- An arm cuff is clamped to a support arm by two M4 screws. This part sits on each screw and carries the clamping force between them.
- Datum: outer face of the arm's side plate, which has a slot 4.5 mm wide.
- From 0 to 2 mm it passes a plastic cover with a 10.6 mm slot, then a cloth sleeve with an 11.5 mm slot.
- The cuff's plastic shell lies from 5.3 to 8.8 mm and has a 7.1 mm hole.
- A 12 mm steel washer lies on the shell's far side, under the screw's head.
- With the screw loosened, the cuff slides 60 mm along the slot.
- The clamp must not slacken as plastic creeps. Screw force: about 2 kN.
- Sweat; 2,000 a year.

If the screw squeezed the plastic shell, the clamp would slacken as the shell crept. So the spacer has a collar that goes right through it: 7 mm across, 3.7 mm long, ending 0.2 mm beyond the shell's far face. Washer, collar and side plate then make a metal path. A collar of 3.5 mm, level with that face, would make one only where the shell is no thicker than 3.5 mm, and a moulded shell can come out 0.1 mm thicker. In glass-filled nylon (about 5.5 GPa) it would take some 6 kN to squeeze that out over the shoulder's 39 mm², so at 2 kN the shell would carry the clamp and creep. With 3.7 mm the shell has 0.1 to 0.3 mm of play.

The body is 10 mm across and 5.3 mm long. It spans the plate's 4.5 mm slot, slides in the cover's slot with 0.3 mm each side, and its shoulder carries the shell. The bore is 4.2 mm for the M4.

At 2 kN the collar's end, about 20 mm², sees some 100 MPa. The other end, with the slot taken off, has about 30 mm² and sees 65 MPa. 6061-T6 yields at about 275, so steel isn't needed.

It is turned from bar in one piece, 9 mm long, with its outer edges broken by 0.2 mm so that they don't score the plate, and anodised against sweat.

The model, in FreeCAD:

```python
"""Cuff spacer. Its collar passes through the shell, so that the screw clamps metal on metal.
z runs outward from the arm's middle; the side plate's outer face, the datum, is at z = 17.2."""

import FreeCAD as App
import Part
from FreeCAD import Vector

FLANGE_T = 1
SHIM_T = 0.5
FLANGE_GAP = 0.2
LEAD_IN = 0.4
SPACER_EDGE = 0.2
BRACKET_W = 26
PLATE_IN, PLATE_T = BRACKET_W / 2 + FLANGE_GAP + FLANGE_T + SHIM_T, 2.5
PLATE_OUT = PLATE_IN + PLATE_T
CUFF_SPACER_D = 10
CUFF_COLLAR_D = 7
CUFF_HOLE = 4.2
CUFF_T = 3.5
COLLAR_PROUD = 0.2  # beyond the shell, which can come out 0.1 thicker and must not take the clamp
CUFF_SIDE = 22.5


def turned(*steps, bore=0, start=0, edge=LEAD_IN):
    """A stepped round piece along z: (diameter, up to z) for each step, with a lead-in at both ends."""
    bottom = start
    cylinders = []
    for d, end in steps:
        cylinders.append(Part.makeCylinder(d / 2, end - start, Vector(0, 0, start)))
        start = end
    piece = cylinders[0]
    for cylinder in cylinders[1:]:
        piece = piece.fuse(cylinder)
    piece = piece.removeSplitter()
    if edge:
        rims = [e for e in piece.Edges if isinstance(e.Curve, Part.Circle)
                and min(abs(e.CenterOfMass.z - bottom), abs(e.CenterOfMass.z - end)) < 1e-4]
        piece = piece.makeChamfer(edge, rims)
    if bore:
        piece = piece.cut(Part.makeCylinder(bore / 2, end - bottom + 2, Vector(0, 0, bottom - 1)))
    return piece


result = turned((CUFF_SPACER_D, CUFF_SIDE), (CUFF_COLLAR_D, CUFF_SIDE + CUFF_T + COLLAR_PROUD), start=PLATE_OUT, bore=CUFF_HOLE, edge=SPACER_EDGE)
Part.show(result)
```
